Along the left side of our delivery robot, between the plastic tub and the top rim, runs a strip that you'll design. Lengths are from the robot's middle, forward positive, and heights from the tub's upper edge. The side is a 4,000 mm arc, 306 from the centreline; the tub's wall is 2.5 thick. The seams to the neighbouring segments are centred on ±240. The rim lies at 74 and is screwed at −205, 60 and 215, 15 in from the skin.

A mast base, 40 mm across, stands on the outside at 0, height 33. Two 3.9 mm tapping screws, 26 apart horizontally, hold it from inside, and its 2.5 mm cable passes through the middle. The mast folds at 2 N·m, so that is the most it can ask. At 150, height 37, a camera housing of 52 × 44 is bonded over the skin; the camera, 40 × 22 with its ears, goes into it from inside. It lives in rain and sun. 100 a year.

Two loads of very different size meet here: a bonded camera cover that weighs little, and a mast that pulls. The strip is a 3.5 mm skin, printed in PA12 and painted, since a mould doesn't pay at this number.

Under the mast base the wall grows to 5 mm over a 48 mm circle, wider than the base. When the mast folds fore and aft, it twists the base on the skin, and its 2 N·m over the 26 mm between the screws gives about 77 N each, in shear. When it folds sideways, the base tips on its edge, 20 mm from the screws' line, and pulls them with about 50 N each. The thicker seat spreads both. An 8 mm hole passes the cable.

For the camera I cut a plain 42 × 26 mm window. The ears pass through it, and the housing still overlaps it by 5 mm at the ends and 9 above and below for adhesive.

A 3 mm tongue, 18 deep, glues into the tub, and a 16 mm ledge with three bosses takes the rim. The strip stops 0.75 mm short of each joint line, half of a 1.5 mm sealed seam.

CAD program (CadQuery, mm):

```python
"""Left band. Heights (z) run from the ground, with the tub's upper edge at BAND_Z = 625; forward is +y and left is -x."""

import math
import cadquery as cq

BODY_W, SIDE_R = 612, 4000
BAND_Z = 625
RIM_Z = 699
TUB_WALL = 2.5
BAND_WALL = 3.5
BAND_LEDGE = 16
BAND_TONGUE = 18
BAND_SPLIT = 240
BAND_SEAM, TONGUE_GAP = 1.5, 0.5  # filled with polyurethane
RIM_SCREW_IN, RIM_BOSS_D, RIM_BOSS_L = 15, 10, 16
EAR_PITCH = 32
SIDE_CAMERA_Y = 150
SIDE_CAMERA_Z = 662
FITTING_SEAT = 5
MAST_Z = 658
BARREL_D = 40
MAST_PITCH = 26

SIDE_C = cq.Vector(SIDE_R - BODY_W / 2, 0, 0)


def pair(pitch):
    return [(-pitch / 2, 0), (pitch / 2, 0)]


def on_side(y, z):
    """A place on the band's left face, with z outward."""
    way = cq.Vector(-math.sqrt(SIDE_R ** 2 - y ** 2), y, 0).normalized()
    return cq.Plane(SIDE_C + way * SIDE_R + cq.Vector(0, 0, z), cq.Vector(0, 0, 1).cross(way), way)


# The band's section, with its tongue into the tub and its ledge for the rim, as depths from the outer face and heights
tongue, inside, tip = TUB_WALL + TONGUE_GAP, TUB_WALL + TONGUE_GAP + 3, BAND_Z - BAND_TONGUE
section = [
    (0, BAND_Z),
    (0, RIM_Z),
    (BAND_LEDGE, RIM_Z),
    (BAND_LEDGE, RIM_Z - 3),
    (BAND_WALL, RIM_Z - 3),
    (BAND_WALL, BAND_Z + 6),
    (inside, BAND_Z + 3),
    (inside, tip),
    (tongue + 1, tip),
    (tongue, tip + 3),
    (tongue, BAND_Z),
]
band = (
    cq.Workplane("XZ")
    .polyline([(depth - BODY_W / 2, z) for depth, z in section])
    .close()
    .revolve(8, (SIDE_C.x, 0, 0), (SIDE_C.x, 1, 0))
    .rotate((SIDE_C.x, 0, 0), (SIDE_C.x, 0, 1), -4)
    .intersect(
        cq.Workplane("XY").box(100, 2 * BAND_SPLIT - BAND_SEAM, 200).translate((-BODY_W / 2, 0, RIM_Z))
    )
)

# Bosses and screw holes for the rim
for y in (-205, 60, 215):
    place = on_side(y, RIM_Z)
    top = cq.Plane(place.origin, place.zDir, cq.Vector(0, 0, 1))
    root = RIM_BOSS_D / 2 + 1
    boss = (
        cq.Workplane(top)
        .center(-(root + RIM_SCREW_IN) / 2, 0)
        .slot2D(RIM_SCREW_IN - root + RIM_BOSS_D, RIM_BOSS_D)
        .extrude(-RIM_BOSS_L)
    )
    screw = cq.Workplane(top).center(-RIM_SCREW_IN, 0).circle(1.55).extrude(-13)
    band = band.union(boss).cut(screw)

# Opening for the side camera's housing
band = band.cut(
    cq.Workplane(on_side(SIDE_CAMERA_Y, SIDE_CAMERA_Z)).box(EAR_PITCH + 10, 26, 2 * BAND_WALL + 2)
)

# Seat and holes for the mast
mast_base = cq.Workplane(on_side(0, MAST_Z)).workplane(offset=-2)
seat = mast_base.circle(BARREL_D / 2 + 4).extrude(-(FITTING_SEAT - 2))
bore = mast_base.circle(4).extrude(FITTING_SEAT, both=True)
screws = mast_base.pushPoints(pair(MAST_PITCH)).circle(2.1).extrude(FITTING_SEAT, both=True)

result = band.union(seat).cut(bore).cut(screws)
```
